The front of a robot's wrist housing is open for assembly and must be closed for good against grease. The opening is a 60 mm H7 bore with a shoulder 30 mm ahead of the wrist's centre. The same piece steadies the tip of a 12 mm drive rod on the bore's axis. The rod's 12 × 21 × 5 mm bearing starts 18.5 mm ahead of the centre and must slide endways, and the rod's end screw reaches 33 mm. Its radial load peaks near 400 N. A gear that turns crosswise reaches 17.4 mm ahead of the centre, and round the rod a room 36 mm across is free. Each robot needs one; plan for 1,500.

Closing the bore and carrying the rod's tip are done by one turned piece of C45. The rim and the bearing seat are cut in one chucking, so the bearing runs true to the housing.

The rim is 6 mm thick and 0.06 mm larger than the bore. It is pressed in against the shoulder and holds by that fit alone, without screws; liquid gasket seals the joint.

From it a boss 27 mm across reaches back to 18 mm from the centre, just clear of the gear. The seat in it is 21.02 mm, so that the bearing floats when the rod grows warm, and the wall round it is 3 mm. The seat is 16 mm deep and ends at 34 mm. That leaves 1 mm in front of the rod's screw, and 2 mm of metal to close the front.

The model, in CadQuery:

```python
"""End cap."""

import cadquery as cq

EDGE = 0.5
RING_PLAY = 0.02  # in the seat of an outer ring that slides
CAP_PRESS = 0.06  # of the wrist base's end cap, s6 in H7
B6801_OUTSIDE = 21
NOSE_BEARING = 18.5  # past the wrist centre, in the end cap: the rod's mitre gear lies between two 6801
CAP_D, CAP_THICK, CAP_SEAT, CAP_BOSS = 60, 6, 30, 27
START = NOSE_BEARING - EDGE
NOSE_SEAT_DEPTH = 16

flange = (
    cq.Workplane("XY", origin=(0, 0, CAP_SEAT))
    .circle((CAP_D + CAP_PRESS) / 2)
    .extrude(CAP_THICK)
    .edges("%CIRCLE")
    .chamfer(EDGE)
)
boss = cq.Workplane("XY", origin=(0, 0, START)).circle(CAP_BOSS / 2).extrude(CAP_SEAT - START)

# bearing seat
nose_seat = (
    cq.Workplane("XY", origin=(0, 0, START))
    .circle((B6801_OUTSIDE + RING_PLAY) / 2)
    .extrude(NOSE_SEAT_DEPTH)
)

cap = flange.union(boss).cut(nose_seat).faces("<Z").edges().chamfer(EDGE)

result = cap
```
